- Closes the underside of a micro servo, over its circuit board, and helps to hold the lead.
- Datum: centre of the rim, which faces up; X points away from the lead.
- The case above measures 22.7 x 11.7 mm at the rim. Both pass through a 23 x 12 mm opening, with 7.8 mm of free depth under the rim. Four pegs on the case reach at least 1.0 mm down into this cover, beside the screw posts, and locate it with 0.05 mm of play.
- Board: 19 x 9 x 0.8 mm, centred at x 0.5, underside at z -2.45. Its corners are cut at 45 degrees to pass the screw posts, by 1.6 mm at the lead's end and 2.5 mm at the other. Solder tags reach z -3.0. The case above seats and keys it; nothing supports it from below.
- Lead: three 1.2 mm wires side by side, leaving at -X, centred at z -1.4. The case above presses on them with a tongue that has two barbs, 0.6 mm apart along the lead.
- Four screws of 1.2 mm at (±9.9, ±4.4) enter from below; heads 2.3 mm across, 1.0 mm high.
- Pulls on the lead are the main load. Dry use, -20 to 60 C. Yearly need: 60,000.

A shallow tray suits moulding, and PA6-GF30 insulates the solder tags. The floor's inside is at z -3.8, which leaves 0.8 mm under them; the floor itself is 0.8 mm thick.

Solid corner posts carry the screw load straight up to the rim. Corner notches take the heads, which still stand 0.4 mm below the base. That fits the free depth and keeps the tray shallow.

Four small ledges end 0.2 mm under the board's long edges. They catch it if it is pushed down. But the case seats the board from above, so a board 10% too thick takes 0.08 mm of that gap, which leaves 0.12 mm for moulding tolerances. A gap of 0.1 mm would leave them only 0.02 mm, and the ledges could hold the rim open.

The lead leaves through a notch 3.8 mm wide, whose floor touches the underside of the wires. A ridge 0.15 mm high across it bites into the insulation when the tongue presses from above. How much pull this resists must be tested.

The part in CadQuery (millimetres):

```python
"""Bottom cover. Origin: the middle of its rim, which faces up."""

from math import radians, tan
import cadquery as cq

LENGTH, WIDTH, CORNER_R = 22.5, 11.5, 1.0
WALL, INSIDE_R = 0.9, 0.2
DRAFT, BOSS_DRAFT = 0.5, 1.0
EDGE_R, SMALL_R, SEAM_BREAK = 0.3, 0.15, 0.1
Z_BASE, Z_SCREW_SEAT, Z_LOW_SEAM, Z_HIGH_SEAM = 0.4, 1.0, 5.0, 16.1
SLOPE = tan(radians(DRAFT))
FLARE = (Z_HIGH_SEAM - Z_LOW_SEAM) * SLOPE  # the draft adds this to each side at the low seam
SCREW_X, SCREW_Y, HEAD_NOTCH_R = 9.9, 4.4, 1.35
SCREW_HOLE_D = 1.3
POST_R = 1.55
LIP_PLAY = 0.05
Z_FLOOR = 1.2
Z_DECK = 16.6
DECK_T = 0.9
LEDGE_XS, LEDGE_L, LEDGE_Y, LEDGE_GAP = (-7.0, 6.0), 0.8, 4.1, 0.2  # the gap leaves room for a thick board
Z_UNDER_DECK = Z_DECK - DECK_T
MOTOR_L = 12.0
BOARD_T = 0.8
PAD_T = 0.5
PAD_SQUEEZE = 0.15
Z_BOARD = Z_UNDER_DECK - MOTOR_L - (PAD_T - PAD_SQUEEZE) - BOARD_T
WIRE_D, Z_LEAD = 1.2, 3.6
NOTCH_W = 3 * WIRE_D + 0.2
BARB_W = 0.3
BARB_H = 0.15


def level(z):
    """The level plane at height z, in a piece whose origin lies at the low seam."""
    return cq.Workplane("XY", origin=(0, 0, z - Z_LOW_SEAM))


def case_outline(grow=0.0):
    return (
        cq.Sketch()
        .rect(LENGTH + 2 * grow, WIDTH + 2 * grow)
        .vertices()
        .fillet(CORNER_R + grow)
    )


def corner_blocks(radius):
    """The four corners of the case, from a radius inside each screw outward."""
    return (
        cq.Sketch()
        .rarray(2 * (SCREW_X + radius), 2 * (SCREW_Y + radius), 2, 2)
        .rect(4 * radius, 4 * radius)
        .reset()
        .vertices()
        .fillet(radius)
        .reset()
    )


def room_outline(grow=0.0):
    """The inside of the case, between its walls and the four screw posts."""
    return (
        cq.Sketch()
        .rect(LENGTH - 2 * (WALL - grow), WIDTH - 2 * (WALL - grow))
        .face(corner_blocks(POST_R - grow), mode="s")
        .vertices("<X or >X or <Y or >Y")
        .fillet(EDGE_R + grow)
        .reset()
    )


def drafted(outline, height):
    """A prism that narrows away from the rim's plane, up or down."""
    return cq.Workplane("XY").placeSketch(outline).extrude(height, taper=DRAFT)


cover = (
    drafted(case_outline(FLARE), Z_BASE - Z_LOW_SEAM)
    .faces("<Z").edges().fillet(SMALL_R)
    .faces(">Z").edges().chamfer(SEAM_BREAK)
)

# The screw heads lie in notches at the corners
head_notches = level(Z_BASE).placeSketch(corner_blocks(HEAD_NOTCH_R)).extrude(Z_SCREW_SEAT - Z_BASE)
cover = (
    cover.cut(head_notches)
    .copyWorkplane(cq.Workplane("XY"))
    .rarray(2 * SCREW_X, 2 * SCREW_Y, 2, 2)
    .hole(SCREW_HOLE_D)
)

# Room for the board, four ledges under it, and the lead's notch, with a barb between those of the tongue
room = drafted(room_outline(FLARE), Z_FLOOR - Z_LOW_SEAM).faces("<Z").edges().fillet(INSIDE_R)
ledge_end = (WIDTH - WALL) / 2
ledges = (
    level(Z_FLOOR)
    .pushPoints([(x, side * (LEDGE_Y + ledge_end) / 2) for x in LEDGE_XS for side in (-1, 1)])
    .rect(LEDGE_L, ledge_end - LEDGE_Y)
    .extrude(Z_BOARD - LEDGE_GAP - Z_FLOOR, taper=BOSS_DRAFT)
)
z_notch = Z_LEAD - WIRE_D / 2 - Z_LOW_SEAM
notch = cq.Workplane("XY", origin=(-LENGTH / 2, 0, z_notch)).box(
    2 * WALL, NOTCH_W, -z_notch, centered=(True, True, False)
)
barb = (
    cq.Workplane("XZ", origin=((WALL - LENGTH) / 2 - FLARE, 0, z_notch))
    .polyline([(-BARB_W / 2, 0), (BARB_W / 2, 0), (BARB_W / 6, BARB_H), (-BARB_W / 6, BARB_H)])
    .close()
    .extrude(NOTCH_W / 2 - LIP_PLAY, both=True)
)

result = cover.cut(room).union(ledges).cut(notch).union(barb)
```
